A robot's turret drags the end of a circular cable chain round with it. This part makes the link. Positions are x, forward from the swing axis, and s, sideways from it; everything bolts up at one level.

- Turret: a flat turntable of 255 mm radius, with M8 threads at x = −70, 0 and 70, s = 222.
- Chain's end plate: M6 threads at x = −289.5, s = 218 and x = −321, s = 242. Its top is level with the turntable.
- A motor stands on the turntable, from x = −76 to 34, out to s = 174.
- A sheet guard, with a foot of 50 by 56 mm, is to be screwed on top by two M6 at x = 138 and 162, s = 220.
- Allow 300 N in any direction at the chain's end.
- Spatter and dust. 200 a year.

The chain's screws lie on average 235 mm beyond the outer turret screw, so this is a cantilever. A flat strip 76 mm wide and 6 mm thick would give about 4.5 mm under 300 N. I bend up one edge as a rib, 40 mm high overall. The section's stiffness rises from 1,370 to about 77,000 mm⁴, and the sag from bending falls to about 0.1 mm. The stress is 70,500 / 2,510 = 28 MPa, or about 34 MPa since an angle section bends askew. The chain pulls 41 mm outside the rib, so the strip also twists, by 300 × 41 × 235 / (80,000 × 7,600) = 0.005 rad. That adds 0.2 mm at the chain's screws: 0.3 mm in all, against the flat strip's 4.5 mm.

The rib stands on the edge toward the motor, 12 mm clear of it. It runs from the chain's end to x = 30. Beyond that the plate stays flat, since this end reaches only 110 mm past its last turret screw.

The part is laser-cut from 6 mm S355 and bent once, at an inner radius of 8 mm. The strip runs on, 62 mm wide, to x = 180 and carries the guard, on two M6 threads cut in the plate. Plain holes take the three M8 and two M6 screws.

The part in CadQuery (millimetres):

```python
"""Chain driver. x is forward from the swing axis, y up from the turntable's face, and z is -s."""

import math
import cadquery as cq

CLEAR = {3: 3.4, 4: 4.5, 5: 5.5, 6: 6.6, 8: 9, 10: 11, 12: 13.5, 20: 22, 25: 25.5}


def sin(a):
    return math.sin(math.radians(a))


def cos(a):
    return math.cos(math.radians(a))


def polar(r, angle, at=(0, 0)):
    return at[0] + r * cos(angle), at[1] + r * sin(angle)


POSE = {"swing": 18, "shoulder": 58, "elbow": -90, "roll": -57, "bend": -74, "twist": 110}
CHAIN_IN = 340
CHAIN_OUT = 425
CHAIN_STEP = 13
CHAIN_TURN = 44
CHAIN_UPPER = 8
CHAIN_MID = (CHAIN_IN + CHAIN_OUT) / 2
CHAIN_MOVING = CHAIN_TURN + CHAIN_UPPER * CHAIN_STEP
DRIVER_Z, DRIVER_W, DRIVER_T, DRIVER_X, DRIVER_RIB = -186, 76, 6, (-372, 180), (30, 40)  # edge toward the motor, width, sheet, ends, rib's end and height
DRIVER_SCREWS = [(x, -222) for x in (-70, 0, 70)]
CHAIN_HEAD_SCREWS = [polar(CHAIN_MID + r, POSE["swing"] - CHAIN_MOVING - 13) for r in (-20, 20)]
GUARD_Z = -258
GUARD_SCREWS = [(x, GUARD_Z + 38) for x in (138, 162)]

near = DRIVER_Z - DRIVER_W
inner = DRIVER_T + 2  # bend radii
outer = inner + DRIVER_T

# Folded sheet
driver = (
    cq.Workplane("YZ", origin=(DRIVER_X[0], 0, 0))
    .moveTo(0, near)
    .lineTo(0, DRIVER_Z - outer)
    .tangentArcPoint((outer, outer))
    .lineTo(DRIVER_RIB[1], DRIVER_Z)
    .lineTo(DRIVER_RIB[1], DRIVER_Z - DRIVER_T)
    .lineTo(outer, DRIVER_Z - DRIVER_T)
    .tangentArcPoint((-inner, -inner))
    .lineTo(DRIVER_T, near)
    .close()
    .extrude(DRIVER_X[1] - DRIVER_X[0])
)

# The rib and its bend stop short of the sheet's end
driver = driver.cut(
    cq.Workplane("XY")
    .box(DRIVER_X[1] - DRIVER_RIB[0], DRIVER_RIB[1], outer, centered=False)
    .translate((DRIVER_RIB[0], 0, DRIVER_Z - outer))
)

# Screw holes through the sheet
base = cq.Workplane("XZ")
driver = (
    driver.copyWorkplane(base)
    .pushPoints(DRIVER_SCREWS)
    .hole(CLEAR[8], DRIVER_T)
    .copyWorkplane(base)
    .pushPoints(CHAIN_HEAD_SCREWS)
    .hole(CLEAR[6], DRIVER_T)
    .copyWorkplane(base)
    .pushPoints(GUARD_SCREWS)
    .hole(6, DRIVER_T)  # M6 taps
)

result = driver
```
